Each of the nine slots in our servo motor's stator needs insulation between iron and winding: 180,000 pieces a year.

The slot is 99 mm long. Measured from the motor's axis, it is 6.8 mm wide at radius 20.3 and widens along straight flanks to 16.9 mm at 34.2. The floor then rises to a shallow ridge at 37.2 mm. The outer corners have 0.8 mm radii. Toward the rotor it opens through a gap 2.2 mm wide, by which the wire is wound in. Afterwards a flat strip, 5.6 mm wide and 0.5 mm thick, is pushed in from the end to close the gap from inside.

Ribs at both ends can support anything that stands up to 3.5 mm out of the iron. The surface path from winding to iron must be at least 3 mm. The winding runs from a 600 V link, at class F temperatures, and is set in resin at the end.

The slot has one section from end to end, so the liner can be an endless PPSU profile cut to length. Nothing has to be folded, and no mould is needed for 180,000 pieces. PPSU keeps its shape above class F temperature.

The wall is 0.5 mm thick and follows the slot with 0.05 mm of play, so it slides in from the end yet leaves the room to the copper.

Two lips turn in over the tooth shoes and stop at the 2.2 mm opening, which stays free for winding. The closing strip later laps each lip by (5.6 - 2.2) / 2 = 1.7 mm. The surface path there is 0.5 + 1.7 + 0.5 = 2.7 mm, short of 3 mm until resin seals it.

The length is 106 mm: 3.5 mm beyond the iron at each end. That gives the path there its 3 mm, and it is as far as the ribs can support.

The model, in FreeCAD:

```python
"""Slot liner."""

from math import cos, radians, sin, tan

import FreeCAD as App
import Part
from FreeCAD import Vector

STACK_LENGTH = 105
REGISTER_LENGTH = 3
TEETH = 9
TOOTH_WIDTH = 7.5
SLOT_OPENING, SHOE_R, YOKE_R, SLOT_CORNER = 2.2, 20.3, 35, 0.8
LINER = 0.5
LINER_PLAY = 0.05
LINER_OVER = 3.5  # the liners stand so far beyond the iron: the winding's creepage path
IRON_LENGTH = STACK_LENGTH - 2 * REGISTER_LENGTH
HALF_PITCH = 180 / TEETH


def polar(r, angle, aside=0):
    a = radians(angle)
    return (r * cos(a) - aside * sin(a), r * sin(a) + aside * cos(a))


def slope(length, angle):
    return length * tan(radians(angle))


def outline(points):
    """A closed outline; a point's third number rounds that corner."""
    corners = [Vector(p[0], p[1], 0) for p in points]
    bends = []
    for i, p in enumerate(points):
        corner = corners[i]
        if len(p) < 3:
            bends.append((corner,))
            continue
        radius = p[2]
        back = (corners[i - 1] - corner).normalize()
        ahead = (corners[(i + 1) % len(corners)] - corner).normalize()
        half = back.getAngle(ahead) / 2
        setback = radius / tan(half)
        middle = (back + ahead).normalize() * (radius / sin(half) - radius)
        bends.append((corner + back * setback, corner + middle, corner + ahead * setback))

    edges = []
    for i, bend in enumerate(bends):
        edges.append(Part.LineSegment(bends[i - 1][-1], bend[0]).toShape())
        if len(bend) == 3:
            edges.append(Part.Arc(*bend).toShape())
    return Part.Face(Part.Wire(edges))


LINER_LENGTH = IRON_LENGTH + 2 * LINER_OVER


def liner_corners(inset):
    """From one lip round the slot to the other; the lips cover the tooth shoes and the wedge laps them."""
    lip, aside, bend = SHOE_R + inset, TOOTH_WIDTH / 2 + inset, SLOT_CORNER - inset
    flank = slope(lip, HALF_PITCH) - aside / cos(radians(HALF_PITCH))
    side = [(lip, -SLOT_OPENING / 2), (lip, -flank, bend), (*polar(YOKE_R - inset, -HALF_PITCH, aside), bend)]
    return [*side, ((YOKE_R - inset) / cos(radians(HALF_PITCH)), 0, SLOT_CORNER - inset), *[(x, -y, *r) for x, y, *r in side[::-1]]]


def liner_section():
    return outline(liner_corners(LINER_PLAY) + liner_corners(LINER_PLAY + LINER)[::-1])


liner = liner_section().extrude(Vector(0, 0, LINER_LENGTH))

result = liner
Part.show(result)
```
